- Lets the light of small LEDs out under a toy quadcopter's arm.
- Datum: seat in the lower shell, z 0, middle of the window; long axis along the arm.
- Shell: window with round ends, 18.2 x 6.6, with a narrow flat seat round it. The arm's outer skin lies about 2.5 mm below the seat, and the light should show from the side as well.
- Light board: 17.6 x 6.0 x 0.8 with round ends, LEDs facing down, underside at z 0.9. It has no fixing of its own.
- Upper shell: two pins end at z 1.9 over the board.
- Goes in from above by hand; nothing else holds it.
- Knocks from grass and furniture; handled by users.
- 400,000 a year.

Polycarbonate is clear and takes knocks without splintering, which suits a part that sticks out under an arm. It is moulded with the dome in a polished cavity, and gated on the flange, where the mark stays hidden.

The dome is 18 x 6.4 mm, 0.1 mm clear of the window all round, and reaches 5.4 mm below the seat. That is nearly 3 mm past the arm's skin, so the light also leaves sideways. Its wall is 1 mm, the lower edge is rounded with 2.6 mm, and the sides taper by 2° for the mould. The hollow inside gives the LEDs room.

A flange 1 mm wider all round rests on the seat and stops the lens from falling through. Its rim rises by the board's thickness and forms a nest with 0.2 mm of play all round, so the board needs no screw or glue. The pins above keep both in place.

The part in FreeCAD (millimetres):

```python
"""Lens. z = 0 is the underside of its flange."""

import math

import FreeCAD as App
import Part
from FreeCAD import Vector

DRAFT = 1
LENS_L = 18
LENS_W = 6.4
LENS_EDGE = 2.6
LENS_Z = 44.6
LENS_SEAT = 50
LENS_WALL = 1
LENS_FLANGE = 0.9
LIGHT_T = 0.8


def outline(grow, z):
    """The lens's outline at height z, wider all round by grow."""
    c = (LENS_L - LENS_W) / 2
    r = LENS_W / 2 + grow
    return Part.Wire([
        Part.LineSegment(Vector(-c, -r, z), Vector(c, -r, z)).toShape(),
        Part.Arc(Vector(c, -r, z), Vector(c + r, 0, z), Vector(c, r, z)).toShape(),
        Part.LineSegment(Vector(c, r, z), Vector(-c, r, z)).toShape(),
        Part.Arc(Vector(-c, r, z), Vector(-c - r, 0, z), Vector(-c, -r, z)).toShape(),
    ])


def oval(grow, z0, z1):
    """An upright prism on the lens's outline, wider all round by grow."""
    return Part.Face(outline(grow, z0)).extrude(Vector(0, 0, z1 - z0))


def lens_dome(wall):
    bottom = LENS_Z + wall - LENS_SEAT
    inset = (LENS_FLANGE - bottom) * math.tan(math.radians(2 * DRAFT))
    dome = Part.makeLoft([outline(-wall, LENS_FLANGE), outline(-wall - inset, bottom)], True, True)
    edges = [e for e in dome.Edges if e.CenterOfMass.z < bottom + 0.01]
    return dome.makeFillet(LENS_EDGE - wall, edges)


part = lens_dome(0)
part = part.fuse(oval(LENS_WALL, 0, LENS_FLANGE + LIGHT_T))  # the flange, with a nest for the light board
part = part.removeSplitter()
part = part.cut(lens_dome(LENS_WALL)).cut(oval(0, LENS_FLANGE, LENS_FLANGE + LIGHT_T))

result = part.removeSplitter()
Part.show(result)
```
